- Soft layer of a sit-up bench's pad; the user lies or sits on it (1,200 N in all).
- Datum: top face of the plywood board beneath, 292 x 580 mm with 42 mm corner radii. The cushion is glued to it. Four nut flanges lie flush in that face.
- A sewn cover, 1 mm thick, is stretched over the cushion. The outside of its top panel should run flush with the board's edge, as the cover's side bands lap over that panel and run down outside the board.
- The cover's side seam lies between 7 and 17 mm above the datum and needs an upright side behind it.
- No hard edge under the thighs or shoulders.
- Home use. 10,000 a year.

A cushion with rounded edges and corners could be cut from sheet foam, but the rounding would need handwork on every piece. Polyurethane foam moulded from a weighed charge comes out finished.

It is 290 x 578 mm with 41 mm corners, 1 mm inside the board all round, so the top panel's thickness brings the pad flush with the wood and the side bands run straight down over both. It is 23 mm thick. Spread over a 290 x 300 mm patch, 1,200 N is about 14 kPa.

The sides stand upright for the first 17 mm, which backs the whole seam. Above that the edge turns over in a 6 mm radius, so no corner presses into the thigh and the cover pulls round without a crease.

The underside is flat, for an even glue line, and needs no pockets because the nut flanges are flush.

The model, in OpenSCAD:

```openscad
// Cushion. z = 0 is the board's underside, 12 mm below the brief's datum; the cushion starts at z = 12.

$fn = 96;

BOARD_W = 292;
BOARD_L = 580;
BOARD_T = 12;
BOARD_R = 42;
PAD_H = 35;
PAD_EDGE = 6;
COVER_T = 1;
grow = -COVER_T;
bottom = BOARD_T;
top = PAD_H;
edge = PAD_EDGE;

// Round post of radius r and height h, its top rim rounded by edge
module corner_post(r, h, edge) {
    rotate_extrude()
        polygon(concat(
            [[0, 0], [r, 0]],
            [for (a = [0 : 360 / $fn : 90])
                [r - edge + edge * cos(a), h - edge + edge * sin(a)]],
            [[0, h]]
        ));
}

module cushion() {
    r = BOARD_R + grow;
    x = BOARD_W / 2 + grow - r;
    y = BOARD_L / 2 + grow - r;

    translate([0, 0, bottom])
        hull()
            for (sx = [-1, 1], sy = [-1, 1])
                translate([sx * x, sy * y, 0])
                    corner_post(r, top - bottom, edge);
}

cushion();
```
